The side arm of a robot's tool head ends in a small milled flat, bare metal in a painted casting. A cover is wanted over it that can be renewed when it is scuffed.

- Flat: about 42 mm long and 20 mm high.
- Two M4 threads on its long centreline, 6.5 mm either side of the middle and 8 mm deep.
- No load apart from knocks and cleaning. It swings with the head and must not work loose.
- No sharp corners or burrs, as fitters reach past it.
- Coolant splash and oil mist.
- 1,500 a year, at the lowest cost.

This is a cover with no load, so the cheapest flat piece will do. I laser-cut it from 1.9 mm aluminium 5052, which stands up to coolant without paint, and tumble it to take off the burrs.

It is 44 mm long, so it spans the whole flat and stands over by about 1 mm at each end. At 16 mm high it leaves a margin of about 2 mm above and below, so it needs no exact alignment with the casting's edge. The corners have a 2 mm radius.

Two 4.5 mm holes, 13 mm apart, match the threads with a little play. An M4 x 8 screw passes the sheet and has 6.1 mm left for the 8 mm thread, so it clamps before it reaches the bottom. Two screws also keep the plate from turning. That alone doesn't stop the screws from backing out: they are short, clamp only 1.9 mm of sheet and would soon shake loose if fitted dry. Both go into clean, oil-free threads with medium-strength thread locker, which still lets a hand key undo them when the cover is renewed.

The model, in CadQuery:

```python
"""Nose plate."""

import cadquery as cq

CLEARANCE = {3: 3.4, 4: 4.5, 5: 5.5, 6: 6.6, 8: 9, 10: 11, 12: 13.5, 20: 22}
LENGTH = 44
WIDTH = 16
SHEET = 1.9
SCREWS = 13


plate = (
    cq.Workplane("XY")
    .rect(LENGTH, WIDTH)
    .extrude(SHEET)
    .edges("|Z")
    .fillet(2)
    .faces(">Z")
    .workplane(origin=(0, 0, 0))
    .pushPoints([(-SCREWS / 2, 0), (SCREWS / 2, 0)])
    .hole(CLEARANCE[4])
)

result = plate
```
